Design the fixed housing in which a cart's 20 mm steering column turns. The column runs in two plastic bushes, one at each end of the housing. Each bush has a shank 24 mm in diameter and 20 mm long, and a 28 mm flange that rests on the housing's end face. The two end faces are 299.5 mm apart.

From the lower end, a stop plate grips the first 5 mm and a bracket plate grips from 53.5 to 58.5 mm. Both have 28.3 mm holes. A strut coped to 28 mm diameter meets the housing 213 mm up. A switch with a 28 mm saddle clamps on at the top.

A rider pulling on the handlebar loads the upper bush with 690 N sideways and the lower with 290 N. The steering stops put 60 N·m of twist into the lower end. Five a year, used outdoors.

The plates and the strut call for a 28 mm outside diameter, and the bushes need two 24 mm seats in line. Precision S355 tube, 28 × 2.5 mm, sawn to 299.5 mm, gives both with little machining.

Its 23 mm bore leaves 0.5 mm a side to ream out for the seats. That is done after welding, because the strut and plate welds pull the tube. The seats are 22 mm deep, 2 mm more than the shanks, so the flanges seat before the shanks bottom. The wall there is still 2 mm. Between the seats the column has 1.5 mm of air all round.

The greatest bending is at the strut: 690 N × 77 mm = 53 N·m, or 45 MPa. The 60 N·m from the stops puts 30 MPa of shear into the lower seat, where the wall is 2 mm. The outside is powder-coated.

CAD program (CadQuery, mm):

```python
"""Column tube. Both ends are reamed for the bushes."""

import cadquery as cq

HEAD_D, HEAD_WALL, HEAD_TOP, HEAD_END = 28, 2.5, 195, 494.5
HEAD_SEAT_D, HEAD_SEAT_L = 24, 22

length = HEAD_END - HEAD_TOP
seat = cq.Workplane("XY").circle(HEAD_SEAT_D / 2).extrude(HEAD_SEAT_L)

result = (
    cq.Workplane("XY")
    .circle(HEAD_D / 2)
    .circle(HEAD_D / 2 - HEAD_WALL)
    .extrude(length)
    .cut(seat)
    .cut(seat.translate((0, 0, length - HEAD_SEAT_L)))
)
```
